Inside a robot's wrist, a bevel wheel is shrunk onto the splined end of a 20 mm shaft. An M8 button screw in the shaft's end, with a 14 mm head, keeps the wheel and the bearings behind it together. We need the piece between screw and wheel.

From the wheel's end face: the shaft ends 0.2 mm inside, and the hub's metal starts at about 20 mm diameter. In one of the two wheels that face lies in a recess 28.6 mm across. The screw is tightened to about 3 kN. The gear's own thrust pushes the wheel the same way, onto its bearings. Everything runs in oil, and nothing may flake into the gears. Each robot has two such shafts, which makes 2,000 pieces a year.

The screw's head is smaller than the shaft, so something must carry its pull out to the hub. A flat washer does that. At 28 mm outside it drops into the 28.6 mm recess and bears on a ring 4 mm wide. The 8.4 mm hole passes an M8 screw.

The 0.2 mm gap under it matters: the washer presses on the wheel, and not on the shaft's end. It therefore bends a little between head and hub. With the load 4.4 mm inside its support, the mean stress over its section is 3,000 × 4.4 / (2π × 14.7) = 143 MPa at 3 mm thickness. At the hole's edge it is about twice that, 143 × 9.8 / (4.2 × ln(14 / 4.2)) = 277 MPa, so a little steel yields there as the screw is tightened. The section as a whole still has 235 / 143 = 1.6 in hand, so S235 bears the load.

It is laser-cut from sheet and tumbled, so that no burr comes loose in the gears. It has no coating: oil keeps it from rusting, and a plated layer could flake.

The part in OpenSCAD (millimetres):

```openscad
// End washer.

$fn = 96;

END_WASHER = [28, 8.4, 3];
eps = 0.01;

// A washer or shim.
module make_ring(outside, inside, thick) {
    difference() {
        cylinder(d = outside, h = thick);
        translate([0, 0, -eps])
            cylinder(d = inside, h = thick + 2 * eps);
    }
}

make_ring(END_WASHER[0], END_WASHER[1], END_WASHER[2]);
```
